- Job: joins a rear wheel unit to the sensing head of a hand-pushed floor scanner, and takes the thrust of the screw that sets the wheel's height.
- Datum: the wheel post's axis and the top of its block; x toward the head, z up.
- Wheel block, 50 x 25 mm: M4 threads at x ±12; 3 mm dowels at ±19.5 stand up 5 mm.
- Height screw, on the axis: a 13.5 mm collar pushes up from below, and a 7.9 mm stem passes through. Its hexagon starts at z 17.5 and needs a spanner. A 12 mm clip in the stem's groove, from z 15.15 to 15.9, lies on the rail and keeps the screw from dropping.
- Head: its top lies at z 12, from x 39 on. M5 thread at 44, M4 screw from below at 89, holes for 3 mm dowels at 61 and 99. Another part starts at 106.5.
- Worst load: 200 N up at the wheel, three times that in a jolt.
- 80 a year, for wet and dusty tanks.

A stepped lever is what the interfaces describe: one seat on the block, another 12 mm higher on the head. It is milled from 6061 at 25 mm wide, the block's own width.

Over the block the rail is 15 mm thick. That sinks the M4 heads in counterbores and leaves the screw's hexagon free above the surface. It also ends 0.15 mm under the clip's groove, so the clip goes in and the screw has hardly any play. The stem's hole is 8.1 mm, so the 13.5 mm collar bears on a full ring round it.

On the head the rail is 12 mm thick and runs to x 106.3. The two levels overlap from x 29 to 33, where it is 24 mm deep. The weakest section is at the M5 screw with its counterbore: 200 N x 44 mm on about 394 mm3 is 22 MPa, and 67 in a jolt, against a yield near 240.

Dowels are pressed into the rail at the head and slide into it at the block, so the wheels run square without adjustment. Paint keeps off the wet.

The part in CadQuery (millimetres):

```python
"""Rear rail."""

import cadquery as cq

PITCH = {3: 0.5, 4: 0.7, 5: 0.8, 6: 1.0, 8: 1.25}
CLEAR = {3: 3.4, 4: 4.5, 5: 5.5, 6: 6.6}
CBORE = {4: 8.0, 5: 9.5}  # counterbores for ISO 4762
DOWEL_L = 12
PIN_SEAT = 2.98
PIN_SLIP = 3.05
SIDES = (-1, 1)
HEAD_TOP = 153
LAMP_BAR_L = 25
WHEEL_X = 119
RAIL_W = 25
RAIL_T = 12
RAIL_SCREW_X = 75
RAIL_UNDER_X, RAIL_THREAD = 30, 8.1  # screw from under the cover
BLOCK_L = 50
BLOCK_TOP = 141
BLOCK_SCREW_X = 12
SEAT_T, RAIL_STEP, RAIL_FILLET, REAR_STEP, REAR_BEVEL = 15, 33, 5.2, 29, 3  # inside corners round for a 10 mm cutter
RAIL_LOW = HEAD_TOP - BLOCK_TOP
RAIL_HIGH, RAIL_END = RAIL_LOW + RAIL_T, WHEEL_X - LAMP_BAR_L / 2 - 0.2
REAR_SCREW_SEAT = 18.5
BLOCK_SCREW_SEAT = 10.5
BLOCK_PIN_X, BLOCK_PIN_IN, RAIL_PIN_X, RAIL_PIN_IN = 19.5, 7, (20, 58), 8  # dowels square each block to its rail, and each rail to the top cover
STEM_HOLE = 8.1


def level(z):
    """A horizontal workplane at height z, about the wheel post."""
    return cq.Workplane("XY", origin=(0, 0, z))


# the rail from the side, about its wheel post, with x toward the head
rail = (
    cq.Workplane("XZ")
    .polyline([
        (-BLOCK_L / 2, 0),
        (RAIL_STEP, 0),
        (RAIL_STEP, RAIL_LOW),
        (RAIL_END, RAIL_LOW),
        (RAIL_END, RAIL_HIGH),
        (REAR_STEP, RAIL_HIGH),
        (REAR_STEP, SEAT_T),
        (-BLOCK_L / 2 + REAR_BEVEL, SEAT_T),
        (-BLOCK_L / 2, SEAT_T - REAR_BEVEL),
    ])
    .close()
    .extrude(RAIL_W / 2, both=True)
    .edges(cq.selectors.NearestToPointSelector((RAIL_STEP, 0, RAIL_LOW)))
    .fillet(RAIL_FILLET)
    .edges(cq.selectors.NearestToPointSelector((REAR_STEP, 0, SEAT_T)))
    .fillet(RAIL_FILLET)
)

# wheel post and block screws, from the seat
rail = (
    rail.copyWorkplane(level(SEAT_T))
    .pushPoints([(0, 0)])
    .hole(STEM_HOLE)
    .copyWorkplane(level(SEAT_T))
    .pushPoints([(s * BLOCK_SCREW_X, 0) for s in SIDES])
    .cboreHole(CLEAR[4], CBORE[4], SEAT_T - BLOCK_SCREW_SEAT)
)

# rail screw, from the top
rail = (
    rail.copyWorkplane(level(RAIL_HIGH))
    .pushPoints([(WHEEL_X - RAIL_SCREW_X, 0)])
    .cboreHole(CLEAR[5], CBORE[5], RAIL_HIGH - REAR_SCREW_SEAT)
)

# blind thread from below, drilled three pitches deeper
for d, depth in ((4, RAIL_THREAD), (4 - PITCH[4], RAIL_THREAD + 3 * PITCH[4])):
    rail = (
        rail.copyWorkplane(level(RAIL_LOW))
        .pushPoints([(WHEEL_X - RAIL_UNDER_X, 0)])
        .circle(d / 2)
        .cutBlind(depth)
    )

# dowel holes, from below
rail = (
    rail.copyWorkplane(level(0))
    .pushPoints([(s * BLOCK_PIN_X, 0) for s in SIDES])
    .circle(PIN_SLIP / 2)
    .cutBlind(DOWEL_L - BLOCK_PIN_IN + 1)
    .copyWorkplane(level(RAIL_LOW))
    .pushPoints([(WHEEL_X - x, 0) for x in RAIL_PIN_X])
    .circle(PIN_SEAT / 2)
    .cutBlind(RAIL_PIN_IN + 0.5)
)

result = rail
```
